This rib holds the section of a drone's inner wing just inboard of its motor controllers. Each aircraft has one a side, so 200 are needed a year.

Datum: main spar axis x = 0, positive aft; z up from the chord plane; mm.
- Insides of the 1 mm skins, upper and lower: x −100: 27.5, −12.6; x 0: 35.8, −9.5; x 100: 25.7, −5.3; x 200: 5.3, −1.1. The wing runs from x −140.7 to 220.
- Reinforcing tape lines the nose as far as x −134.7. Adhesive fills the last 8 mm of the tail.
- A torque tube, 32 in diameter, is bonded in at (0, 14).
- A rear spar, 12 in diameter, slides through at (135, 7) at each rigging.
- Cables up to 4 mm thick pass near x −38, 40, 57 and 100.
- A frame on the lower skin starts 6 mm outboard of the rib's middle.
- Air load: 31 N at 3 g.

With 31 N of air load the rib mainly keeps the skins in shape, so it should be light and easy to bond. I laser-cut it from 3 mm birch plywood, which leaves 4.5 mm to the frame outboard.

The outline lies 0.12 mm inside the skins for glue. It starts at x −134.2, behind the tape, and stops 14 mm short of the trailing edge, clear of the adhesive.

The torque tube's hole is 32.2 mm, a bonding fit. The rear spar's is 12.8 mm, so that the spar slides through several ribs without binding. The thinnest wood round these holes is about 4.3 mm, under the rear spar.

Four slots lighten the rest. They follow the section's height, leave about 5 mm at the skins and 6 to 7 mm between openings, and three of them pass the cables.

The model, in FreeCAD:

```python
"""Fourth inner rib."""

import FreeCAD as App
import Part
from FreeCAD import Vector

BOND = 0.12  # glue line
SKIN = 1  # wing and tail skins
TAPE_BACK = 6
ROOT_Y = 150
JOINT_Y = 650
ROOT_EDGES = (-150, 248)
JOINT_EDGES = (-134, 200)
EDGE = 1.3  # half of the trailing edge's thickness
FLANKS = {"belly": (0.042, 0.22, 0.08, 0.034)}  # slope of the flat, where it starts, two shape factors
SPAR_Z = 14
SLEEVE_D = 32
REAR_SPAR_D, REAR_SPAR_X, REAR_SPAR_Z = 12, 135, 7
RIB_T = 3
INNER_RIB_Y = (240, 310, 380, 440)


def mix(a, b, share):
    return a + (b - a) * share


def solve(rising, low=0.0, high=1.0):
    for _ in range(40):
        middle = (low + high) / 2
        low, high = (low, middle) if rising(middle) > 0 else (middle, high)
    return low


def bezier(points, t):
    while len(points) > 1:
        points = [[mix(u, v, t) for u, v in zip(a, b)] for a, b in zip(points, points[1:])]
    return points[0]


def flank(kind, le, te, wall=0.0):
    """One side of an aerofoil as (x, height), wall inside its surface: the curve from the nose, and the corner at the tail."""
    chord = te - le
    if kind == "crown":
        tail = (te - wall, EDGE - 0.8 * wall)
        return [(le + wall, 0), (le + 0.004 * chord + wall, 0.087 * chord + EDGE / 2 - 0.95 * wall), (le + chord / 3, 0.173 * chord + EDGE - 1.2 * wall), tail], tail
    slope, flat, knee, nose = FLANKS[kind]
    on_flat = lambda x: (x, slope * (te - x) + EDGE - wall)
    return [(le + wall, 0), (le + 0.002 * chord + wall, nose * chord - wall), on_flat(le + knee * chord), on_flat(le + flat * chord)], on_flat(te - wall)


def height(kind, edges, x, wall=0.0):
    curve, tail = flank(kind, *edges, wall)
    if x > curve[3][0]:
        return mix(curve[3][1], tail[1], (x - curve[3][0]) / (tail[0] - curve[3][0]))
    return bezier(curve, solve(lambda t: bezier(curve, t)[0] - x))[1]


WING_FOIL = ("crown", "belly")


def foil(edges, wall=0.0):
    (top, _), (under, under_tail) = [flank(kind, *edges, wall) for kind in WING_FOIL]
    crown_points = [Vector(x, 0, z) for x, z in top]
    belly_points = [Vector(x, 0, -z) for x, z in under[::-1]]
    low = Vector(under_tail[0], 0, -under_tail[1])
    crown, belly = Part.BezierCurve(), Part.BezierCurve()
    crown.setPoles(crown_points)
    belly.setPoles(belly_points)
    return Part.Wire([
        crown.toShape(),
        Part.LineSegment(crown_points[-1], low).toShape(),
        Part.LineSegment(low, belly_points[0]).toShape(),
        belly.toShape(),
    ])


def inner_edges(y):
    return [mix(a, b, (y - ROOT_Y) / (JOINT_Y - ROOT_Y)) for a, b in zip(ROOT_EDGES, JOINT_EDGES)]


def rib_blank(edges, thickness):
    """A rib without its holes. It starts behind the seam's tape, and ends short of the trailing edge"""
    face = Part.Face(foil(edges, SKIN + BOND))
    start, end = edges[0] + TAPE_BACK + 0.5, edges[1] - 14
    half = Vector(0, thickness / 2, 0)
    blank = face.extrude(half).fuse(face.extrude(-half))
    return blank.common(Part.makeBox(end - start, 2 * thickness, 100, Vector(start, -thickness, -40)))


def lightening(edges, spans, rim=5.0):
    """Slots in a rib, each from one x to another, that follow its height; the cables run through them."""
    slots = []
    for span in spans:
        tops, bottoms = [[height(kind, edges, x, SKIN) for x in span] for kind in WING_FOIL]
        width = min(*(t + b - 2 * rim for t, b in zip(tops, bottoms)), span[1] - span[0] - 2)
        a, b = [Vector(x, 0, (t - u) / 2) for x, t, u in zip(span, tops, bottoms)]
        along = (b - a).normalize() * (width / 2)
        side = along.cross(Vector(0, 1, 0))
        p, q = a + along, b - along
        slots.append(Part.Face(Part.Wire([
            Part.LineSegment(p - side, q - side).toShape(),
            Part.Arc(q - side, b, q + side).toShape(),
            Part.LineSegment(q + side, p + side).toShape(),
            Part.Arc(p + side, a, p - side).toShape(),
        ])))
    return slots


y = INNER_RIB_Y[3]
thickness = RIB_T

edges = inner_edges(y + thickness / 2)
rib = rib_blank(edges, thickness)

holes = [
    Part.makeCylinder(SLEEVE_D / 2 + 0.1, 2 * thickness, Vector(0, -thickness, SPAR_Z), Vector(0, 1, 0)),
    Part.makeCylinder(REAR_SPAR_D / 2 + 0.4, 2 * thickness, Vector(REAR_SPAR_X, -thickness, REAR_SPAR_Z), Vector(0, 1, 0)),
]
for slot in lightening(edges, [(-110, -75), (-68, -22), (22, 72), (79, 122)]):
    holes.append(slot.translated(Vector(0, -thickness, 0)).extrude(Vector(0, 2 * thickness, 0)))

result = rib.cut(holes).removeSplitter()
Part.show(result)
```
